A gripper's vacuum chamber must stay closed when its ejector stops. This part is the non-return valve between them. Datum: centre of the seat, Z 0 on its face.

- Seat: flat metal with seven 4 mm holes, one in the centre and six on a 5.2 mm radius. Air flows up through them at up to 220 L/min.
- Room above: 23 mm in X, Y -11.4 to 9, corner radius 8 mm. A fixed cylinder along X, 11 mm across, has its underside at Z 5 over the centre.
- Holding: beyond Y 9 a metal block leaves a slot 7.8 mm wide and 0.8 mm high, leading to a round-ended pocket of 11.8 x 3.8 mm, 1.4 mm high, centred at Y 11.7.
- It opens at a few millibar, and when shut holds 60% vacuum below it.
- Slightly oily air, 5 to 40 °C.
- 1,000 a year.

A few millibar won't move a sprung valve of this size, so I let a piece of rubber sheet be seat seal, hinge and anchor in one. Nitrile stands the oil, and a steel-rule die cuts the shape.

The disc is 16.8 mm across. The holes reach out to a radius of 7.2 mm, so it overlaps them by 1.2 mm. When shut, the rubber spans only 4 mm at a time and the webs between the holes carry the vacuum. About 185 mm² stay free round it. Lifted 20°, it leaves about 150 mm² under its edge, which is less but still 1.7 times the 88 mm² of the holes.

At 1 mm thick, the neck is squeezed by 20% in the 0.8 mm slot. It is 8 mm wide and bends at the edge of the room. Lifted 20°, the flap's top at the centre is at about Z 4.3, below the cylinder. The gap is smallest at about Y -2, where 0.3 mm is left.

The tab of 12 x 4 mm is slightly larger than its pocket. It wedges there during assembly and can't pull out through the slot.

The part in CadQuery (millimetres):

```python
"""Flap."""

import cadquery as cq

FLAP_D = 16.8
FLAP_T = 1
TAB_Y = 11.7
TAB_L = 12
TAB_W = 4
TAB_NECK = 8


flap_tab = cq.Workplane("XY").center(0, TAB_Y).slot2D(TAB_L, TAB_W).extrude(FLAP_T)
neck = cq.Workplane("XY").center(0, TAB_Y / 2).rect(TAB_NECK, TAB_Y).extrude(FLAP_T)

flap = (
    cq.Workplane("XY")
    .circle(FLAP_D / 2)
    .extrude(FLAP_T)
    .union(neck)
    .union(flap_tab)
)

result = flap
```
